A rubber curtain, 4 mm thick and 540 mm wide, hangs at the front and at the rear of the mowing deck to stop stones. It needs a backing on its inner side that clamps it evenly and keeps it from folding into the blades. Two per machine, 1,200 a year.

Measure x from the centreline and depth down from the deck's underside. Five M6 bolts pass through the deck's end flange and the rubber at x = 0, ±107 and ±214, depth 20. The rubber reaches from depth 7 to 109. The blades' circle comes within 64 mm of it. The side skirts' inner faces are at x = ±290 and their lower edge is at depth 81; the corners beside the curtain are open and must be closed that far down. In the middle, standing grass has to get in. Stones strike it.

Rubber that folds inward swings about the backing's lower edge, so the free length below that edge must be shorter than the 64 mm to the blades. I end the strip at depth 59. That leaves 50 mm of rubber free, and the grass a way in below.

At the two ends the strip steps down to depth 81, level with the skirts. These ears are 35 mm wide at the bottom and close the corners that the 540 mm curtain leaves open. The strip is 579 mm wide, 0.5 mm clear of each skirt.

It is flat S235, 3 mm thick, laser-cut and powder coated. Five 6.6 mm holes take the curtain's own bolts, so it needs no fixing of its own and comes off with the rubber when that wears out. The top edge lies at depth 9, free of the deck. The lower corners are rounded by 8 mm where the step begins, so grass does not catch there.

The model, in build123d:

```python
"""Curtain strip. It clamps the curtain and keeps it from folding into the blades; its ears shut the corners, down to the skirts' edge.

z is measured up from the floor: the deck's underside lies at z = 139, so a depth is 139 - z.
"""

from build123d import *

PLATE = 3
CLEAR = {3: 3.4, 4: 4.5, 6: 6.6, 8: 9, 10: 11, 12: 12.5}  # clearance holes
DECK_X = 293
SKIRT_Z = 58
CURTAIN_BOLT_X, CURTAIN_BOLT_Z = (-214, -107, 0, 107, 214), 119
STRIP_Z, STRIP_EAR = (80, 130), 35  # 50 of rubber hangs free below the strip, 64 or more from the blades


def rounded(*points):
    """A polygon; a corner with a third number is rounded with that radius."""
    with BuildSketch() as shape:
        with BuildLine():
            Polyline([p[:2] for p in points], close=True)
        make_face()
        for u, v, r in (p for p in points if len(p) == 3):
            fillet(shape.vertices().sort_by_distance((u, v))[0], r)
    return shape.sketch


def holes(points, d):
    """In a sketch: round holes."""
    with Locations(*points):
        Circle(d / 2, mode=Mode.SUBTRACT)


def flat(sketch, t, plane=Plane.YZ):
    """A flat plate, half its thickness to either side of the plane."""
    with BuildPart() as plate:
        extrude(plane * sketch, amount=t / 2, both=True)
    return plate.part


x, (low, high) = DECK_X - PLATE - 0.5, STRIP_Z
half = [(x - STRIP_EAR - 15, low, 8), (x - STRIP_EAR, SKIRT_Z, 8), (x, SKIRT_Z, 2), (x, high, 3)]
with BuildSketch() as strip:
    add(rounded(*half, *[(-u, v, r) for u, v, r in half[::-1]]))
    holes([(u, CURTAIN_BOLT_Z) for u in CURTAIN_BOLT_X], CLEAR[6])

result = flat(strip.sketch, PLATE, Plane.XZ)
```
